You have the link from knee to ankle of a 5 kg walking figure, used indoors; four a year. Datum is the knee axis, across the leg; x forward, z up.

Knee drive, in the thigh: discs 26 mm across with faces at y = ±24.5, each with four M2.5 threads on a 22 mm circle and a 6 x 1 mm pilot. Only one disc drives. The thigh's end is 24.5 mm in radius and flattened to 48 mm wherever your part passes. Its back swells upward: it lies 27 mm behind the line from knee to hip at 22 mm from the knee, 32 at 60 and 43 at 92. The knee folds back from 0 to 135°.

Ankle drive, carried by your part: axis at z = -130. Its case is 44 mm across the leg, 33.5 fore and aft, and reaches from 13.75 below its axis to 44.75 above. Each side face has two M2.5 threads, 41 above the axis at x = ±13.5. Its plug is in the rear face, 29 above the axis. The foot's ears turn at 15 mm radius beside the case.

Either drive can stall at 9.9 N·m.

The link must grip one drive on both sides, carry another, and leave room for a thigh that folds into it. That makes a channel open to the rear with two ears on top. At four a year it is printed in PETG, lying on a flat on its shin, so the layers run along the ears.

The ears stand 49.2 mm apart and are 3.9 mm thick. All the torque goes through one of them: 9,900 N·mm on a section 26.3 mm wide gives about 22 MPa, along the layers. Grooves open at the top let the link slide up over both pilots.

The knee room has a radius of 26.5 mm, 2 mm more than the thigh's end. The ankle drive slides in from below against a 2.8 mm bulkhead and is screwed through both cheeks. A window at the rear frees its plug. The lower edge ends 19 mm above the ankle axis, 4 mm clear of the foot's ears.

The part in build123d (millimetres):

```python
"""Shank."""

import math
from bisect import bisect
from collections import namedtuple
from functools import cache
from itertools import accumulate
from build123d import *

ADD, CUT = Mode.ADD, Mode.SUBTRACT
X, Y, Z = Vector(1, 0, 0), Vector(0, 1, 0), Vector(0, 0, 1)
SIDES = (1, -1)  # left and right
Servo = namedtuple("Servo", "width length thick nose corner horn_d horn_h circle horn_thread case_thread face_hole side_rows side_pitch socket stall speed amps grams")
LEG = Servo(33.5, 58.5, 44, 13.75, 5, 26, 2.5, 22, 2.5, 2.5, (13.5, -41), (-16, -40), 20, (-29, 0), 9.9, 234, 4.9, 165)
PILOT_D = 6
PILOT_H = 1
SOCKET = (10, 3.8, 3)  # keyed three-pole bus socket: long, wide, deep
CASE_GRIP = 4
PLAY = 0.2
FIT = 0.1
LEAD_IN = 0.6
FOUR = (45, 135, 225, 315)
SHANK = 130
SHANK_ROWS = [(-111, 27.5, -24, 24, 5), (-88, 28, -23.5, 23.5, 5), (-58, 29.5, -16, 19, 4.5), (-22, 30.5, -14, 17, 4.5)]
SHIN = 23  # the flat on the front of the ankle, which lies on the printer's bed
CLEAR = {2: 2.4, 2.2: 2.6, 2.5: 2.9, 2.9: 3.4, 3: 3.4, 4: 4.5, 5: 5.5, 6: 6.6}
COUNTERBORE = {2: 4.4, 2.5: 5.2, 2.9: 6.2, 3: 6.2}


def both(low, high):
    return [(low, high), (-high, -low)]


def about(size):
    return (-size / 2, size / 2)


def polar(radius, degrees):
    return (radius * math.cos(math.radians(degrees)), radius * math.sin(math.radians(degrees)))


def pegs(places, d, low, high, mode=ADD):
    """A round boss or hole along the Z of each place."""
    with Locations(*[place * Pos(0, 0, (low + high) / 2) for place in places]):
        Cylinder(d / 2, high - low, mode=mode)


def slab(axis, outline, *spans, mode=ADD, at=Location()):
    """An outline, drawn in the two other axes, extruded over each span of this one."""
    for low, high in spans:
        plane = {"x": Plane.YZ.offset(low), "y": Plane.XZ.offset(-high), "z": Plane.XY.offset(low)}[axis]
        plane = Plane(at * plane.location)
        extrude(outline.moved(plane.location), amount=high - low, dir=plane.z_dir, mode=mode)


def hull(*circles):
    """The outline of a belt round circles (u, v, radius), listed anticlockwise."""
    runs = []
    for (u0, v0, r0), (u1, v1, r1) in zip(circles, circles[1:] + circles[:1]):
        out = math.atan2(v1 - v0, u1 - u0) - math.acos((r0 - r1) / math.hypot(u1 - u0, v1 - v0))
        runs.append((Vector(u0 + r0 * math.cos(out), v0 + r0 * math.sin(out)), Vector(u1 + r1 * math.cos(out), v1 + r1 * math.sin(out))))
    edges = []
    for (start, end), (following, _) in zip(runs, runs[1:] + runs[:1]):
        edges.append(Edge.make_line(start, end))
        if (following - end).length > 1e-6:
            edges.append(Edge.make_tangent_arc(end, (end - start).normalized(), following))
    return Face(Wire(edges))


def polygon(corners, radius=0):
    """An outline through corners (u, v) or (u, v, radius of that corner)."""
    points = [Vector(c[0], c[1]) for c in corners]
    face = Face(Wire.make_polygon(points))
    for r in {c[2] if len(c) > 2 else radius for c in corners} - {0}:
        chosen = [p for p, c in zip(points, corners) if (c[2] if len(c) > 2 else radius) == r]
        face = face.fillet_2d(r, [v for v in face.vertices() if any((Vector(v) - p).length < 1e-6 for p in chosen)])
    return face


def oblong(u, v, radius=0):
    return polygon([(u[0], v[0]), (u[1], v[0]), (u[1], v[1]), (u[0], v[1])], radius)


def loft_section(x, y0, y1, z0, z1, powers, mid):
    y, half, edges = (y0 + y1) / 2, (y1 - y0) / 2, []
    for high, power in zip((z1 - mid, z0 - mid), powers):
        turns = [k * math.pi / 400 for k in range(401)]
        rise = [abs(math.sin(t)) ** (2 / power) if 0 < k < 400 else 0 for k, t in enumerate(turns)]
        fine = [Vector(x, y + half * math.copysign(abs(math.cos(t)) ** (2 / power), math.cos(t)), mid + high * r) for t, r in zip(turns, rise)]
        run = [0, *accumulate((b - a).length for a, b in zip(fine, fine[1:]))]
        spots = [(bisect(run, s := run[-1] * k / 12) - 1, s) for k in range(1, 12)]
        points = [fine[0], *(fine[i] + (fine[i + 1] - fine[i]) * ((s - run[i]) / (run[i + 1] - run[i])) for i, s in spots), fine[-1]]
        ways = [Vector(0, 0, way * high).normalized() * (run[-1] / 12) for way in SIDES]
        edges.append(Edge.make_spline(points, ways, parameters=list(range(13)), scale=False))
    return Wire(edges)


def closing_rows(row, depth, how):
    """Rows that close an end over depth: a "dome", a "barrel" about the width, or "flat" with a round edge."""
    x, y0, y1, z0, z1, above, below, mid = row
    y, out = (y0 + y1) / 2, []
    for f in (0.12, 0.2, 0.3, 0.4, 0.5, 0.6, 0.7, 0.8, 0.87, 0.93, 0.97, 0.99, 1):
        fy, fz = {"dome": (f, f), "barrel": (1, f), "flat": (1, 1)}[how]
        edge = abs(depth) * (1 - f) * (how == "flat")
        out.append((x + depth * (1 - math.sqrt(1 - f * f)), y + (y0 - y) * fy + edge, y + (y1 - y) * fy - edge, mid + (z0 - mid) * fz + edge, mid + (z1 - mid) * fz - edge, above, below, mid))
    return out


def even_rows(rows):
    """Rows at even steps, on curves that pass through the given ones and never overshoot them."""
    steps = [math.hypot(b[0] - a[0], max(abs(v - u) for u, v in zip(a[1:5], b[1:5]))) for a, b in zip(rows, rows[1:])]
    rates = [[(v - u) / h for u, v in zip(a, b)] for a, b, h in zip(rows, rows[1:], steps)]
    slopes = [rates[0], *([2 * p * q / (p + q) if p * q > 0 else 0 for p, q in zip(a, b)] for a, b in zip(rates, rates[1:])), rates[-1]]
    out, count = [], min(max(round(sum(steps) / 8), 10), 40)
    for i in range(count):
        s, k = i * sum(steps) / (count - 1), 0
        while k < len(steps) - 1 and s > steps[k]:
            s, k = s - steps[k], k + 1
        t, h = s / steps[k], steps[k]
        out.append([(1 + 2 * t) * (1 - t) ** 2 * a + t * (1 - t) ** 2 * h * p + t * t * (3 - 2 * t) * b + t * t * (t - 1) * h * q for a, b, p, q in zip(rows[k], rows[k + 1], slopes[k], slopes[k + 1])])
    return out


UPRIGHT = Plane((0, 0, 0), x_dir=Z, z_dir=X)  # rows that run along a link's Z


def skin(rows, wall=0, start=None, end=None, at=UPRIGHT):
    """A smooth solid through rows; with a wall, the room inside it. start and end: (depth, how) close those ends."""
    full = []
    for place, half, low, high, power, *rest in rows:
        mid, shift = rest[0] if rest else (low + high) / 2, -rest[1] if len(rest) > 1 else 0
        full.append((place, shift - half, shift + half, low, high, *(power if isinstance(power, tuple) else (power, power)), mid))
    if wall:
        near = [(full[max(k - 1, 0)], full[min(k + 1, len(full) - 1)]) for k in range(len(full))]
        full = [(r[0], *(r[i] + wall * math.hypot(1, (b[i] - a[i]) / (b[0] - a[0])) * (1 if i % 2 else -1) for i in range(1, 5)), *r[5:]) for r, (a, b) in zip(full, near)]
    for way, how in ((1, start), (-1, end)):
        first, *rest = full[::way]
        first = (first[0] + way * (wall if how else -bool(wall)), *first[1:])
        full = ((closing_rows(first, way * max(how[0] - wall, 1), how[1]) if how else [first]) + rest)[::way]
    return Solid.make_loft([loft_section(*r[:5], r[5:7], r[7]).moved(at.location) for r in even_rows(full)])


def seat(origin, axis, tail):
    """Where a servo sits in a link: the middle of its case on the output's axis."""
    return Plane(origin, x_dir=axis.cross(tail), z_dir=axis).location


def span(servo):
    """From a servo's middle to the face of its horn or idler."""
    return servo.thick / 2 + servo.horn_h


def gap(servo):
    """From a servo's middle to the ear of its fork."""
    return span(servo) + FIT


def tail_end(servo):
    return servo.length - servo.nose


def horn_screws(at, servo, grip, ends=SIDES, turns=FOUR):
    return [at * Rot(0, 90 - 90 * end, 0) * Pos(*polar(servo.circle / 2, turn), span(servo) + grip) for end in ends for turn in turns]


def face_screws(at, servo, grip, ends=SIDES):
    return [at * Rot(0, 90 - 90 * end, 0) * Pos(side * servo.face_hole[0], servo.face_hole[1], servo.thick / 2 + grip) for end in ends for side in SIDES]


def socket_at(at, servo, side):
    return at * Pos(side * servo.width / 2, *servo.socket) * Rot(0, 90 * side, 0)


def screw_holes(places, thread, grip, sunk=0):
    pegs(places, CLEAR[thread], -grip - 1, 0.5, CUT)
    if sunk:
        pegs(places, COUNTERBORE[thread], 0, sunk, CUT)


def servo_outline(servo, side=0, ends=0):
    half, nose, tail = servo.width / 2 + side, servo.nose + ends, -tail_end(servo) - ends
    return polygon([(-half, tail), (half, tail), (half, nose - servo.corner), (half - servo.corner, nose), (servo.corner - half, nose), (-half, nose - servo.corner)])


def servo_pocket(at, servo, held_by, open_to=0):
    """The case's room: close on the "sides" or "faces" that are screwed, with play elsewhere. open_to: how far it runs on past the case's face, on the horn's side."""
    side, face = (FIT, PLAY) if held_by == "sides" else (PLAY, FIT)
    slab("z", servo_outline(servo, side, PLAY), (-servo.thick / 2 - face, servo.thick / 2 + face + open_to), mode=CUT, at=at)


def lead_in(at, servo, y=None, z=None, way=1):
    """The chamfer at a pocket's mouth, which lies at that y or z of its seat; the servo goes in toward its tail or its horn, or the other way."""
    if y is None:
        mouth, outline = Pos(0, 0, z) * Rot(0, 90 - 90 * way, 0), servo_outline(servo, FIT + LEAD_IN, FIT + LEAD_IN)
    else:
        mouth, outline = Pos(0, y, 0) * Rot(90 * way, 0, 0), oblong(about(servo.width + 2 * (FIT + LEAD_IN)), about(servo.thick + 2 * (FIT + LEAD_IN)))
    extrude(outline.moved(at * mouth), amount=LEAD_IN + FIT, taper=45, mode=CUT)


def plug_window(at, servo, side, deep):
    slab("z", oblong(about(SOCKET[1] + 3), about(SOCKET[0] + 3), 1.5), (-0.5, deep), mode=CUT, at=socket_at(at, servo, side))


def ear_holes(at, servo, grip, screws, sunk=0):
    """In a fork's two ears: the screw holes, and the flared groove along which the pilots of horn and idler slide home."""
    half, mouth, deep = PILOT_D / 2 + PLAY / 2, servo.horn_d / 2, span(servo) + PILOT_H + PLAY
    slab("z", hull((0, 0, half), (0, -mouth, half)), (-deep, deep), mode=CUT, at=at)
    slab("z", polygon([(0, 3 - mouth), (-mouth, -mouth - 4), (mouth, -mouth - 4)]), (-deep, deep), mode=CUT, at=at)
    slab("x", polygon([(3 - mouth, -gap(servo)), (3 - mouth, gap(servo)), (-mouth - 3, deep), (-mouth - 3, -deep)]), about(servo.horn_d), mode=CUT, at=at)  # lead-in for the horn
    screw_holes(screws, servo.horn_thread, grip, sunk)


O = (0, 0, 0)
KNEE_EARS = seat(O, Y, Z)
ANKLE_SEAT = seat((0, 0, -SHANK), Y, Z)
SHANK_SCREWS = face_screws(ANKLE_SEAT, LEG, CASE_GRIP)


@cache
def make_shank():
    inner, bulkhead = gap(LEG), -SHANK + tail_end(LEG) + 3
    with BuildPart() as shank:
        add(skin(SHANK_ROWS, 0, (2.5, "flat"), (4, "flat")))
        split(bisect_by=Plane.YZ.offset(SHIN), keep=Keep.BOTTOM)
        slab("y", hull((0, 0, 15), (0, -46, 11)), *both(inner, span(LEG) + CASE_GRIP))
        slab("y", hull((0, 0, 26.5), (-60, 0, 1), (-60, -95, 1), (-34, -95, 1)), about(2 * inner), mode=CUT)  # the folded thigh's room
        slab("y", polygon([(-40, -20), (12, -20), (14, bulkhead, 5), (-40, bulkhead)]), about(LEG.thick + 2 * FIT), mode=CUT)
        servo_pocket(ANKLE_SEAT, LEG, "faces")
        lead_in(ANKLE_SEAT, LEG, y=-SHANK - SHANK_ROWS[0][0])
        plug_window(ANKLE_SEAT, LEG, -1, 12)
        screw_holes(SHANK_SCREWS, 2.5, CASE_GRIP, 6)
        ear_holes(KNEE_EARS, LEG, CASE_GRIP, horn_screws(KNEE_EARS, LEG, CASE_GRIP))
    return shank.part


result = make_shank()
```
